I need the impeller for a robot vacuum's suction fan. It should give 1,500 Pa with the inlet sealed, at 15,000 rpm clockwise seen from above, from a motor rated at 3 mN·m.

Heights are from the floor the robot stands on. The motor's rotor is a steel cup, 22 mm across, from z 18.6 to its top at 25.8. Below it, a board 26 mm across reaches up to z 16.7. The scroll housing has its floor at z 15.1 and its cover at z 29.1. At its tightest the wall is 31.3 mm from the axis, and above z 27.9 only 30.4 mm. Air enters from above through an eye of 18 mm radius.

Fine dust gets past the filter. The fan sits in a living room, so it has to run smoothly, and it must be possible to balance it on its rotor. Volume: 60,000 a year.

Pressure sets the diameter. At 60 mm the tips run at 47 m/s and ρu² is 2,660 Pa, of which I need 56 %. The housing allows little more.

Nine blades, 1.4 mm thick, start just inside the eye's edge and curve back against the rotation. They stand on a disc without a top shroud, so the part comes straight out of a two-part mould. Their tops are 0.6 mm under the cover. Open blades pull outward above the disc and bend it, so it thickens from 1.4 mm at the rim to 2.6 mm at the hub.

The hub is a cup over the rotor. Only the top 3 mm of its bore, 22.06 mm across, fits closely and centres it; below that it widens with draft. It is bonded there. A small cone on the axis takes the gate, so the part fills and shrinks evenly. A low ring under the disc holds balancing putty against the spin.

ABS is cheap and true to size. The hoop stress of a free ring at this speed, ρu², is only 2.3 MPa. The feet of the blades carry more: near the rim a blade stands 9.8 mm above the disc, and its own pull bends its 1.4 mm foot with 3.4 N·mm per mm of length, which is about 10 MPa. That is a quarter of the 40 MPa or so at which ABS yields.

The part in OpenSCAD (millimetres):

```openscad
// Impeller. Bonded to its rotor, it is balanced to G 6.3 with putty inside the rim under its disc, before the housing is shut.

$fn = 192;
eps = 0.01;

DRAFT = 1;
IMPELLER_R = 30;
EYE_R = 18;
BLADES = 9;
BLADE_T = 1.4;
FAN_MOTOR_D = 22;
FAN_ROTOR_Z = [18.6, 25.8];
IMPELLER_Z = [17.2, 28.5];
IMPELLER_RIM_T = 1.4;
IMPELLER_ROOT_T = 2.6;  // the disc thickens toward the hub, where the blades bend it

low = IMPELLER_Z[0];
high = IMPELLER_Z[1];

function polar(r, angle) = r * [cos(angle), sin(angle)];

// The centre of the circle through three points.
function arc_centre(a, b, c) =
    let (u = b - a, v = c - a)
    a + [v[1] * (u * u) - u[1] * (v * v), u[0] * (v * v) - v[0] * (u * u)] / (2 * cross(u, v));

function heading(v) = atan2(v[1], v[0]);

// A round boss or core pin, d across at its free end z1 and wider toward its root z0.
module post(d, z0, z1, angle) {
    translate([0, 0, z0])
        cylinder(h = z1 - z0, r1 = d / 2 + (z1 - z0) * tan(angle), r2 = d / 2);
}

module disc() {
    rotate_extrude()
        polygon([
            [0, low],
            [IMPELLER_R, low],
            [IMPELLER_R, low + IMPELLER_RIM_T],
            [FAN_MOTOR_D / 2, low + IMPELLER_ROOT_T],
            [0, low + IMPELLER_ROOT_T]
        ]);
}

// The hub narrows upward and has a rounded top edge.
module hub(r = FAN_MOTOR_D / 2 + 1.5, top = FAN_ROTOR_Z[1] + 1.2, angle = 2, round_r = 1.5) {
    round_z = top - round_r;
    round_x = r - (round_z - low) * tan(angle) - round_r / cos(angle);
    steps = 24;
    rotate_extrude()
        polygon(concat(
            [[0, low], [r, low]],
            [for (i = [0 : steps])
                [round_x, round_z] + polar(round_r, angle + (90 - angle) * i / steps)],
            [[0, top]]
        ));
}

module rim() {
    translate([0, 0, low - 1])
        difference() {
            cylinder(h = 1 + eps, r = IMPELLER_R - 2);
            translate([0, 0, -eps])
                cylinder(h = 1 + 3 * eps, r = IMPELLER_R - 3.2);
        }
}

// A blade that curves back, for a fan that turns clockwise as seen from above.
module blade() {
    inner = EYE_R - 2;
    outer = IMPELLER_R - 0.3;
    start = polar(inner, 0);
    end = polar(outer - 0.6, 45);
    centre = arc_centre(start, polar((inner + outer) / 2, 27), end);
    r = norm(start - centre);
    a0 = heading(start - centre);
    a1 = heading(end - centre);

    z0 = low + 1;
    root = BLADE_T / 2;
    tip = root - (high - z0) * tan(DRAFT);

    translate(centre) {
        rotate([0, 0, a0])
            rotate_extrude(angle = a1 - a0)
                polygon([[r - root, z0], [r + root, z0], [r + tip, high], [r - tip, high]]);
        for (a = [a0, a1])
            rotate([0, 0, a])
                translate([r, 0, z0])
                    cylinder(h = high - z0, r1 = root, r2 = tip, $fn = 48);
    }
}

difference() {
    union() {
        disc();
        hub();
        rim();
        post(2.6, FAN_ROTOR_Z[1] + 1, high, 10);
        for (i = [0 : BLADES - 1])
            rotate([0, 0, i * 360 / BLADES])
                blade();
    }
    // the land that centres it on the rotor, to which it is bonded
    post(FAN_MOTOR_D + 0.06, FAN_ROTOR_Z[1] - 3 - eps, FAN_ROTOR_Z[1], 0);
    post(FAN_MOTOR_D + 0.06, low - 1, FAN_ROTOR_Z[1] - 3, DRAFT);
}
```
